- Two 3 mm hinge dowels, 45 mm apart, carry this side piece of a rim panel in a rolling desk model. The panel must swing freely against its neighbours: a quarter of these pieces, the front ones of every second panel, are glued to both dowels, and in both pieces of the panels between, the dowels must turn freely. In the rear pieces of the glued panels they sit dry and don't turn. Datum: the left dowel's axis, with x toward the right one.
- The panel's floor is 3 mm thick and lies from 2.5 mm outside the hinge line to 0.5 mm inside it. It reaches the piece with two tabs, 12 mm long, centred at x = 10.5 and 34.5 mm, which stand out 3 mm.
- The model rolls on rings of 2.75 mm radius round the dowels; this piece must stay off the table.
- Crank bosses pass 5.2 mm inside the hinge line.
- Load: at worst a hand's full 10 N, through the two tabs.
- Dry to damp rooms. 240 a year.

This is a flat link with two eyes, so I laser-cut it from 3 mm plywood, to match the 3 mm that the tabs stand out. Both eyes are cut before the outline, while the sheet still holds the piece, to keep their 45 mm true. They are 3.2 mm, for 0.2 mm of running play. Where the dowels are glued in, thick wood glue fills it.

The link is 5 mm deep with round ends. That keeps it 0.25 mm inside the rings (0.05 mm once the play of ring and eye is taken up) and 2.7 mm clear of the crank bosses, and leaves 0.9 mm of wood round each eye.

The floor lies at the outer edge, so the tabs go into open notches, 12.2 mm long and 3 mm deep, instead of closed slots. Above each notch 2 mm of wood remains. With 5 N on each tab, the bending there is 5 × 10.5 = 53 N mm over 2 mm³, or 26 MPa, before the glued tab helps.

The model, in build123d:

```python
"""Rail. A panel's side: an eye at each end, and two notches that open to the tread."""

from build123d import *

PITCH = 45                      # hinge to hinge
SHEET = 3
DOWEL_D = 3
RUN_FIT = 0.2                   # on the diameter of a dowel
TAB_FIT = 0.2
EYE_HOLE = DOWEL_D + RUN_FIT
RAIL_DEEP = 5
FRAME_LONG = 36
TAB = FRAME_LONG / 3
TAB_PITCH = FRAME_LONG - TAB

with BuildPart() as rail:
    with BuildSketch():
        with Locations((PITCH / 2, 0)):
            SlotCenterToCenter(PITCH, RAIL_DEEP)
        with Locations((PITCH / 2, (SHEET - RAIL_DEEP) / 2)), GridLocations(TAB_PITCH, 0, 2, 1):
            Rectangle(TAB + TAB_FIT, SHEET, mode=Mode.SUBTRACT)
    extrude(amount=SHEET)
    with Locations((0, 0), (PITCH, 0)):
        Hole(EYE_HOLE / 2)

result = rail.part
```
